Skids under a stackable steel container rest on the ground and close the fork openings from below. This one serves a short side.

1. It fits between two corner columns whose facing sides are 1,092 mm apart. The columns end 25.4 mm above the ground.
2. A base rail, 50.8 mm wide, has its underside 102 mm above the ground. The fork openings need at least 75 mm of that height.
3. A prop in the middle stands on the skid and meets the rail.
4. In a stack the skid hangs between the posts of the container below, which are 1,104 mm apart.
5. The weight of three full containers reaches the ground through the skids' ends, 7.7 kN at each. On an uneven floor an end may take 15.4 kN.
6. It is dragged over concrete.

600 a year are needed, without press dies.

The load has to pass from the columns to the ground around a fork opening. I use one flat bar, 50.8 x 12 mm, with both ends turned up 102 mm, so that the legs lie along the columns and reach the rail. It leaves 90 mm for the forks.

The bends govern. The flat starts 24 mm from the middle of the leg, so 15.4 kN gives 370 Nm on a modulus of 1,219 mm³, or about 303 MPa. Mild steel would yield at 235 MPa, so the bar is S355. A 10 mm bar bent to the same radius would reach about 418 MPa and yield even in S355.

The inside radius is 18 mm, one and a half thicknesses, which is tight for cold-bent S355, so trial bends must be checked for cracks. The rounded outer corners also help the skid down between the lower posts, with 6 mm free at each end. It is cut, bent twice and gauged over the legs. The model shows its greatest length, 1,092.2 mm, which fills the gap between the columns, so it is gauged to +0 and 3 mm under; a longer one would force the columns apart.

The model, in CadQuery:

```python
"""Short runner."""

import cadquery as cq

WIDTH = 1219.2
POST = 50.8
SLEEVE = 63.5
SLEEVE_WALL = 6
SLEEVE_PLAY = (SLEEVE - POST) / 2 - SLEEVE_WALL  # the post is clamped to the sleeve's inboard walls to weld
POST_X = (WIDTH - SLEEVE) / 2 - SLEEVE_PLAY
SHORT = 2 * POST_X - POST
RAIL_Z = 102
RUNNER_W, RUNNER_T, RUNNER_R = 50.8, 12, 18  # on an uneven floor a bend may carry twice its even share of the stack
ON_BASE = (True, True, False)
span = SHORT

inside = (
    cq.Workplane("XY", origin=(0, 0, RUNNER_T))
    .box(span - 2 * (SLEEVE_WALL + RUNNER_T), RUNNER_W, RAIL_Z, centered=ON_BASE)
    .edges("|Y and <Z")
    .fillet(RUNNER_R)
)

result = (
    cq.Workplane("XY")
    .box(span - 2 * SLEEVE_WALL, RUNNER_W, RAIL_Z, centered=ON_BASE)
    .edges("|Y and <Z")
    .fillet(RUNNER_R + RUNNER_T)
    .cut(inside)
)
```
